This is the piston of a single-acting lift cylinder with 63 mm bore, in mineral oil. It moves at 210 mm/s and sees up to 190 bar from below, which is 59 kN.

Datum: the lower end face of the 45 mm rod, which is ground outside and has an M16 thread in its middle. An M16 × 50 socket screw from below holds the piston. Its head is 24 mm across and 16 mm high, with a sealing washer 24 mm across and 1.5 mm thick beneath it. The seal on the piston is a U-ring, 63 × 53 × 8 mm.

With the cylinder closed, the piston rests on a flat base 40 mm below the datum. Oil enters there through a 9 mm hole, 19 mm off the axis, and must be able to start the lift. Yearly need: 300.

I turn it from continuously cast ductile iron bar. The graphite lets it slide in a steel barrel without a separate guide ring. It is 62.6 mm in diameter and 45 mm long.

The top has a register 5 mm deep and 45.04 mm wide, so the rod's ground end centres the piston and the screw only clamps. The pressure goes straight into the rod's end face: 59 kN on 1,350 mm² is 44 MPa.

From below, a 26 mm counterbore takes the screw's head and sealing washer. The screw then reaches 28 mm into the rod.

The lower face is hollowed 2 mm deep over 44 mm diameter. Without that, the piston would sit flat on the oil hole and the pressure would have little area to start on.

The seal's groove is 9 mm wide with a 53 mm root, which leaves the ring 1 mm of room along the axis.

The model, in CadQuery:

```python
"""Piston. z = 0 is its lower face; the brief's datum, the rod's lower end face, lies at z = 40."""

import cadquery as cq

BORE_D = 63
ROD_D = 45
SEAL = (5, 8)
PISTON_SEAL_Z = 27
ROD_SEAT = 5
PISTON_H = 45
CLEAR = {3: 3.4, 4: 4.5, 5: 5.5, 6: 6.6, 8: 9, 10: 11, 12: 13.5, 16: 17.5}


def lathe(*corners):
    """The half section of a round piece from (diameter, z) corners."""
    return cq.Workplane("XZ").polyline([(d / 2, z) for d, z in corners]).close()


def groove(d, root, z, width):
    return [(d, z), (root, z), (root, z + width), (d, z + width)]


PISTON_D = BORE_D - 0.4
SEAL_ROOT = BORE_D - 2 * SEAL[0]


def ring_groove(z):
    return groove(PISTON_D, SEAL_ROOT, z - 1, SEAL[1] + 1)


def piston(seat, seal_groove=()):
    """Its face is hollowed, so that the oil gets under it when it rests on the base. The rod's ground end centres it."""
    register = ROD_D + 0.04
    return lathe(
        (44, 0),
        (PISTON_D - 2, 0),
        (PISTON_D, 1),
        *seal_groove,
        (PISTON_D, PISTON_H),
        (register + 1, PISTON_H),
        (register, PISTON_H - 0.5),
        (register, PISTON_H - ROD_SEAT),
        (CLEAR[16], PISTON_H - ROD_SEAT),
        (CLEAR[16], seat),
        (26, seat),
        (26, 2),
        (44, 2),
    ).revolve(360, (0, 0, 0), (0, 1, 0))


result = piston(19.5, ring_groove(PISTON_SEAL_Z))
```
